A small camera drone has a key on its back that steps through preset flights. Design the piece that the thumb presses; 1,000,000 are needed a year.

Heights are from the inner face of the shell that must hold the key in.
- The shell's opening is 9.9 x 4.9 mm, with 1.95 mm corners.
- The outer skin is 2.5 mm above the datum at the key's middle. It is arched to a 130 mm radius along the opening's 9.9 mm side, and falls 0.27 mm along its 4.9 mm side, toward the drone's nose. The key must lie flush with it.
- A switch sits centrally below. Its plunger's top is at -0.9 mm and travels 0.2 mm. Its body, 3 x 2.5 mm, ends at -1.3 mm.
- A foam pad, 2 mm across and 1 mm thick, goes between key and plunger, squeezed to 0.7 mm at rest. A press squeezes it by a further 0.45 mm.
- The key must not rattle, jam or fall out.

The key has to sit flush, stay in and reach a switch that is almost touching it. I mould it in PC-ABS, whose low shrinkage keeps an even gap.

The cap is 9.6 x 4.6 mm at its foot, which leaves 0.15 mm all round, and its top follows the skin's arch. A flange of 11 x 6 mm, 0.9 mm thick, overlaps the opening by 0.55 mm on each side and holds the key in.

The flange's underside is level with the plunger, so the foam needs a pocket 0.7 mm deep. A full press moves the key 0.65 mm, further than the 0.4 mm between flange and switch body. The pocket is therefore 4 x 3.4 mm, and goes over the body.

Solid, the piece would be 3.4 mm thick and would sink on top. A core of 7.6 x 2.6 mm leaves about 1 mm under the skin, and two ribs that cross it meet over the plunger and back the pad. A single web as wide as the pad would be twice as thick as the plastic above it, and would still sink on top. At 0.6 mm, the ribs stay within the 60% of the skin's thickness that a rib under a visible face may have.

With straight sides, the cap and its 2.3 mm deep core would drag in the mould. All upright faces therefore have 0.5 degrees of draft. That takes only 0.02 mm off each side of the cap, so the gap is an even 0.17 mm at the skin.

The model, in CadQuery:

```python
"""Mode button, drawn where it sits in the drone: the brief's datum is at z = 45.7, the key's middle at x = 0, y = 36.7, and the nose points along +y."""

import math
import cadquery as cq

SPINE = [(-65, 31.2, 8.8, 11, 1, 4), (-59.5, 32.5, 9.2, 11.5, 1.5, 4), (-55, 34.9, 9.8, 12.3, 2.2, 6), (-48, 37.6, 11, 13.7, 2.7, 7),
         (-40, 40.1, 11.8, 14.5, 2.8, 5), (-31, 42.4, 12.2, 14.9, 2.8, 3), (-20, 44.6, 12.4, 15.1, 2.8, 6), (-9, 46.3, 12.5, 15.2, 2.8, 14),
         (0, 47.3, 12.5, 15.2, 2.8, 25), (9, 48, 12.5, 15.2, 2.8, 14), (20, 48.5, 12.5, 15.2, 2.8, 6), (31, 48.4, 12.5, 15.1, 2.8, 3),
         (44, 47.7, 12.3, 14.9, 2.8, 4), (51, 47, 12, 14.7, 2.8, 2), (57, 46, 11.6, 14.3, 2.8, 1.5), (60.5, 44.4, 11.2, 13.9, 2.8, 1.5),
         (65, 39.5, 10.8, 13.4, 2.8, 1.5)]
CROWN_R = 130
PANEL_FLOOR = 45.7
BUTTON_CORNER = 1.8
MODE_BUTTON = (36.7, 9.6, 4.6, PANEL_FLOOR)
BUTTON_FLANGE = 0.9
BUTTON_RIB, BUTTON_DRAFT = 0.6, 0.5  # draft in degrees; the mould parts at the flange's upper face
SWITCH_HEIGHT = 1.6
BUTTON_GAP = 0.7
BOARD_T = 0.8
KEY_Z = PANEL_FLOOR - BUTTON_FLANGE - SWITCH_HEIGHT - BOARD_T


def eased(rows, at):
    """A table's values between its rows, on a smooth curve that never overshoots."""
    k = min(max(sum(row[0] <= at for row in rows) - 1, 0), len(rows) - 2)
    step = rows[k + 1][0] - rows[k][0]
    t, values = (at - rows[k][0]) / step, []
    for c in range(1, len(rows[0])):
        rates = [(b[c] - a[c]) / (b[0] - a[0]) for a, b in zip(rows, rows[1:])]
        p, q = [2 * u * v / (u + v) if u * v > 0 else 0 for u, v in ((rates[max(i - 1, 0)], rates[min(i, len(rates) - 1)]) for i in (k, k + 1))]
        values.append((1 + 2 * t) * (1 - t) ** 2 * rows[k][c] + t * (1 - t) ** 2 * step * p + t * t * (3 - 2 * t) * rows[k + 1][c] + t * t * (t - 1) * step * q)
    return values


def ring(width, length, radius):
    """A level rounded rectangle."""
    return cq.Sketch().rect(width, length).vertices().fillet(radius)


def pad(x, y, z0, z1, width, length, radius, draft):
    """A rounded rectangle at z0, drawn to z1 and narrowing by the draft."""
    inset = abs(z1 - z0) * math.tan(math.radians(draft))
    end = ring(width - 2 * inset, length - 2 * inset, radius - inset)
    return (
        cq.Workplane("XY", origin=(x, y, z0))
        .placeSketch(ring(width, length, radius), end.moved(cq.Location((0, 0, z1 - z0))))
        .loft(ruled=True)
    )


def crown_height(x, y):
    return eased(SPINE, y)[0] - x * x / (2 * CROWN_R)


def over_crown(y0, y1):
    """All that lies above the crown, from y0 to y1."""
    sections = []
    for k in range(8):
        y = y0 + (y1 - y0) * k / 7
        side = crown_height(12, y)
        sections.append(
            cq.Workplane("XZ", origin=(0, y, 0))
            .moveTo(-12, side)
            .threePointArc((0, crown_height(0, y)), (12, side))
            .lineTo(12, 56)
            .lineTo(-12, 56)
            .close()
            .val()
        )
    return cq.Workplane(obj=cq.Solid.makeLoft(sections))


switch_top = KEY_Z + BOARD_T + SWITCH_HEIGHT

y, width, length, seat = MODE_BUTTON
foot, roof = seat - BUTTON_FLANGE, crown_height(4, y - length / 2 + 1) - 1.1

core = pad(0, y, foot, roof, width - 2, length - 2, 0.7, BUTTON_DRAFT)
# Two ribs, thickest at the skin, cross over the plunger
for rib in ((width, BUTTON_RIB), (BUTTON_RIB, length)):
    core = core.cut(pad(0, y, roof + 0.1, foot - 0.1, *rib, 0.1, BUTTON_DRAFT))

cap = (
    pad(0, y, seat, seat + 5, width, length, BUTTON_CORNER, BUTTON_DRAFT)
    .cut(over_crown(y - 5, y + 5))
    .union(pad(0, y, seat, foot, width + 1.4, length + 1.4, 2.4, BUTTON_DRAFT))
    .cut(core)
    .cut(pad(0, y, switch_top + BUTTON_GAP, switch_top - 1, 4, 3.4, 0.4, -BUTTON_DRAFT))
)

result = cap
```
